This piece joins a robot's aluminium forearm to the turning carrier of the reducer behind it.

Distances are from the carrier's face, angles from a common zero mark, counterclockwise as seen from the forearm:
- Carrier: 130 mm across. Twelve M8 bolts on a 104 mm circle, from 15 degrees, stand 12 mm out. An 8 mm pin sits on that circle at 180 degrees. Used grease leaves at 39 mm radius, at 90 degrees. A 118 mm O-ring in the carrier's face, outside the bolts, keeps it from the rim.
- Fixed reducer flange: 180 mm across, from 6 mm behind the face. The fixed housing ends 44 mm behind.
- Forearm root: flat, 15 mm ahead, 188 mm across. Twelve M8 threads on a 166 mm circle, from 15 degrees, with 8 mm pins at 0 and 180.
- Cable tube, fitted from the front: 39 mm spigot, O-ring, four M4 screws on 54 mm.
- A 4 mm zeroing pin enters the rim at 30 degrees, 10 mm ahead.
- Peaks: 660 N m of torque, 2800 N m of tilt. Splash outside. 300 a year.

The tilt pulls hardest on the small bolt circle: 4 × 2800 / (12 × 0.104) = 9.0 kN on the worst bolt. Those threads belong in steel, so I turn the ring from C45 and tap them right through its 15 mm web. They lie inside the carrier's O-ring, so the bolts go in with thread locker, which also keeps grease from creeping through into the forearm. On the 166 mm circle the same tilt asks only 5.6 kN, which suits the aluminium root better.

The root's screws come from behind, with heads sunk 9 mm, and are tightened before the reducer covers them. A 4 mm deep recess centres the carrier.

A skirt with a 4 mm wall reaches back over the fixed flange, 2 mm clear of it, and stops 2 mm short of the housing. It shields the joint from splash.

Inside the web, a 6 mm hole leads the grease to a radial drilling, plugged at the rim. The front has the tube's bore, O-ring groove and threads. A shallow groove runs round the rim, which is painted.

The model, in build123d:

```python
"""Forearm ring. z runs forward, with the carrier's face at z = 312; the zero mark is at +x."""

import math
from collections import namedtuple
from build123d import *

STOCK = 3  # left on a casting where it is machined
LEAD, SEAL_RAMP = 0.5, 20  # chamfer of turned edges; degrees of a lip seal's lead-in
Reducer = namedtuple("Reducer", "length body flange flange_from flange_to carrier core case_pcd case_screw case_holes bolt_pcd bolt bolts bolt_length face_ring grease_r race")  # race: of the main bearing; diameter, from, to
J4_REDUCER = Reducer(72, 140, 180, 10, 66, 130, 58, 156, 8, 12, 104, 8, 12, 55, 118, 39, (150, 44, 62))  # its crossed rollers carry the forearm: 1050 Nm at rest, 2800 with J1 and J3 at their peaks
CORD_GROOVE = (3.4, 1.5)
Dowel = namedtuple("Dowel", "d length sunk")
REDUCER_DOWEL = Dowel(8, 20, 11)
GAUGE_D, GAUGE_DEPTH = 4, 6  # a zeroing gauge finds a reamed hole on each side of a joint
Tube = namedtuple("Tube", "d bore spigot flange thick pcd screw lead_in")
J4_TUBE = Tube(35, 29, 39, 64, 5, 54, 4, 3)
J4_INPUT_X = 240
ROOT_R, ROOT_FROM, ROOT_SEAM, ROOT_TO, ROOT_PCD = 96, 270, 317, 327, 166
PITCH = {3: 0.5, 4: 0.7, 5: 0.8, 6: 1, 8: 1.25, 10: 1.5, 12: 1.75, 16: 2}
TAP_DRILL = {3: 2.5, 4: 3.3, 5: 4.2, 6: 5, 8: 6.8, 10: 8.5, 12: 10.2, 16: 14}
CLEARANCE = {3: 3.4, 4: 4.5, 5: 5.5, 6: 6.6, 8: 9, 10: 11, 12: 13.5, 16: 17.5}
COUNTERBORE = {4: 8, 5: 9.5, 6: 11, 8: 15, 10: 18, 12: 20, 16: 26}
LOW = (Align.CENTER, Align.CENTER, Align.MIN)
WAYS = {"+X": ((0, 1, 0), (1, 0, 0)), "-X": ((0, 1, 0), (-1, 0, 0)), "+Y": ((1, 0, 0), (0, 1, 0)), "-Y": ((1, 0, 0), (0, -1, 0)),
        "+Z": ((1, 0, 0), (0, 0, 1)), "-Z": ((1, 0, 0), (0, 0, -1))}
Holes = namedtuple("Holes", "face spots d depth thread thread_depth sink sink_depth kind above point", defaults=(0, 0, 0, 0, "blind", 1, 0))
Bore = namedtuple("Bore", "face d depth cored lead above", defaults=(1, 0.5))  # cored: what is open before it is cut
Round = namedtuple("Round", "face d inner above", defaults=(0, STOCK + 1))  # a faced ring or disc
Flat = namedtuple("Flat", "face spots length width above corner", defaults=(STOCK + 1, 10))  # faced pads


def face(way, x=0, y=0, z=0):
    """A face through that point, which looks that way."""
    return Plane((x, y, z), *WAYS[way])


def polar(r, angle):
    return r * math.cos(math.radians(angle)), r * math.sin(math.radians(angle))


def rim_face(on, r, angle, z=0):
    """A face on the rim of something that is round about the normal of `on`."""
    x, y = polar(1, angle)
    return Plane(on.from_local_coords((r * x, r * y, z)), on.z_dir, on.x_dir * x + on.y_dir * y)


def circle_of(count, pcd, start=0, skip=()):
    return [polar(pcd / 2, start + 360 * k / count) for k in range(count) if k not in skip]


def pair(pitch, along_y=False):
    return [(0, s * pitch / 2) if along_y else (s * pitch / 2, 0) for s in (-1, 1)]


def bolt_circle(reducer):
    return circle_of(reducer.bolts, reducer.bolt_pcd, 180 / reducer.bolts)


def tube_screws(tube):
    return circle_of(4, tube.pcd, 45)


def tapped(on, spots, size, depth, through=False):
    return Holes(on, spots, TAP_DRILL[size], depth if through else depth + 2 * PITCH[size], size, depth, kind="through" if through else "blind")


def cleared(on, spots, size, depth, sunk=0):
    return Holes(on, spots, CLEARANCE[size], depth, sink=COUNTERBORE[size] if sunk else 0, sink_depth=sunk, kind="through")


def reamed(on, spots, d, depth, pointed=False):
    return Holes(on, spots, d, depth, kind="reamed", point=0.3 * d * pointed)


def dowel_hole(on, spot, pin=REDUCER_DOWEL):
    return reamed(on, [spot], pin.d, pin.sunk, pointed=True)


def carrier_dowel(on, reducer):
    return dowel_hole(on, (-reducer.bolt_pcd / 2, 0))


def gauge_hole(on):
    return reamed(on, [(0, 0)], GAUGE_D, GAUGE_DEPTH, pointed=True)


def cutter(f):
    """What a face, seat or hole takes away, at its own origin."""
    if isinstance(f, Flat):
        return Solid.extrude(rounded(Plane.XY, f.length, f.width, f.corner).face(), (0, 0, f.above))
    if isinstance(f, Round):
        return Cylinder(f.d / 2, f.above, align=LOW, mode=Mode.PRIVATE)
    if isinstance(f, Bore):
        wall = [(f.d / 2, -f.depth), *([(f.d / 2, -f.lead), (f.d / 2 + f.lead, 0)] if f.lead else []), (f.d / 2 + f.lead, f.above)]
    else:
        steps = [(f.thread, f.depth)] if f.thread_depth == f.depth else [(f.d, f.depth), *(s for s in ((f.thread, f.thread_depth), (f.sink, f.sink_depth)) if s[0])]
        wall = [p for (d, low), (_, high) in zip(steps, [*steps[1:], (0, -f.above)]) for p in ((d / 2, -low), (d / 2, -high))]
    return Solid.revolve(Face(Wire.make_polygon([(r, 0, z) for r, z in [(0, wall[0][1] - getattr(f, "point", 0)), *wall, (0, wall[-1][1])]])), 360, Axis.Z)


def machine(*features):
    """Cuts faces, seats and holes out of the piece that is being built."""
    for f in features:
        tool = cutter(f)
        add([tool.moved(f.face.location * Pos(*spot)) for spot in getattr(f, "spots", [(0, 0)])], clean=False, mode=Mode.SUBTRACT)


def outline(on, points, radius=0):
    """A sketch of straight sides, with its corners rounded."""
    with BuildSketch(on) as sketch:
        with BuildLine():
            Polyline(*points, close=True)
        make_face()
        if radius:
            fillet(sketch.vertices(), radius)
    return sketch.sketch


def rounded(on, length, width, radius, at=(0, 0)):
    with BuildSketch(on) as sketch:
        with Locations(at):
            RectangleRounded(length, width, radius)
    return sketch.sketch


def spun(on, profile, mode=Mode.ADD):
    """Revolves (radius, height) points about the normal of `on`."""
    section = Plane(on.origin, on.x_dir, -on.y_dir)
    revolve(outline(section, profile), Axis(on.origin, on.z_dir), mode=mode)


J4_GAUGE_ANGLE = 30  # degrees from the zero mark
ROOT_SCREWS, ROOT_DOWELS = circle_of(12, ROOT_PCD, 15), pair(ROOT_PCD)
Turned = namedtuple("Turned", "start outside inside", defaults=((),))  # outside and inside: (diameter, where it ends, and what a lip seal's lead-in takes off there)
Groove = namedtuple("Groove", "d depth start width")  # round a shaft or spigot


def contour(start, lands, sign):
    """(radius, z) along the outside (sign 1) or the bore (-1), with the edges chamfered."""
    points = []
    for k, (d, end, *lead_in) in enumerate(lands):
        begin = lands[k - 1][1] if k else start
        for z, way, other in ((begin, 1, k - 1), (end, -1, k + 1)):
            drop = sign * (d - lands[other][0]) / 2 if 0 <= other < len(lands) else 9
            c = 0 if drop <= 0 else drop if drop < LEAD + 0.1 else min(LEAD, (end - begin) / 3)
            points += [(d / 2 - sign * c, z), (d / 2, z + way * c)][::way] if c else [(d / 2, z)]
        if lead_in:
            points[-2:] = [(d / 2, end - lead_in[0] / 2 / math.tan(math.radians(SEAL_RAMP))), ((d - lead_in[0]) / 2, end)]
    return [p for k, p in enumerate(points) if not k or math.dist(p, points[k - 1]) > 1e-6]


def turn(t):
    """Adds the body of revolution to the piece that is being built."""
    bore = contour(t.start, t.inside, -1) if t.inside else [(0, t.start), (0, t.outside[-1][1])]
    spun(Plane.XY, contour(t.start, t.outside, 1) + bore[::-1])


def cut_groove(g, flank=0):
    """Its floor is narrower than its mouth by `flank` on each side."""
    r, end = g.d / 2, g.start + g.width
    spun(Plane.XY, [(r - g.depth, g.start + flank), (r, g.start), (r + 1, g.start), (r + 1, end), (r, end), (r - g.depth, end - flank)], Mode.SUBTRACT)


J4_OUTPUT_X = J4_INPUT_X + J4_REDUCER.length
RING_WEB_X, RING_SKIRT, RING_SUNK = J4_OUTPUT_X - 4, J4_REDUCER.flange + 4, 9
RING = Turned(ROOT_FROM, [(2 * ROOT_R, ROOT_TO)], [(RING_SKIRT, RING_WEB_X), (J4_REDUCER.carrier, J4_OUTPUT_X), (J4_TUBE.spigot, ROOT_TO - CORD_GROOVE[1]), (J4_TUBE.spigot + 2 * CORD_GROOVE[0], ROOT_TO)])
RING_LINE = Groove(2 * ROOT_R, 0.5, ROOT_SEAM - 1, 2)
RING_SEAT, RING_MIDDLE = face("-Z", z=J4_OUTPUT_X), (J4_OUTPUT_X + ROOT_TO) / 2
J4_CARRIER_DOWEL = carrier_dowel(RING_SEAT, J4_REDUCER)
J4_OUTLET = tapped(rim_face(Plane.XY, ROOT_R, 90, RING_MIDDLE), [(0, 0)], 8, 12)._replace(depth=ROOT_R - J4_REDUCER.grease_r + 4, point=2)  # for grease
RING_BEHIND = [cleared(face("-Z", z=RING_WEB_X), ROOT_SCREWS, 8, ROOT_TO - RING_WEB_X + 1, RING_SUNK), J4_CARRIER_DOWEL]
RING_DOWELS = [dowel_hole(face("+Z", z=ROOT_TO), spot) for spot in ROOT_DOWELS]  # a round pin and a diamond pin
RING_AHEAD = [tapped(face("+Z", z=ROOT_TO), bolt_circle(J4_REDUCER), J4_REDUCER.bolt, ROOT_TO - J4_OUTPUT_X + 1, through=True), *RING_DOWELS,
              tapped(face("+Z", z=ROOT_TO), tube_screws(J4_TUBE), J4_TUBE.screw, 8)]
RING_RIM = [J4_OUTLET, Holes(RING_SEAT, [(0, -J4_REDUCER.grease_r)], 6, RING_MIDDLE - J4_OUTPUT_X), gauge_hole(rim_face(Plane.XY, ROOT_R, J4_GAUGE_ANGLE, ROOT_TO - 5))]

with BuildPart() as part:
    turn(RING)
    cut_groove(RING_LINE, flank=RING_LINE.depth)
    machine(*RING_BEHIND, *RING_AHEAD, *RING_RIM)

result = part.part
```
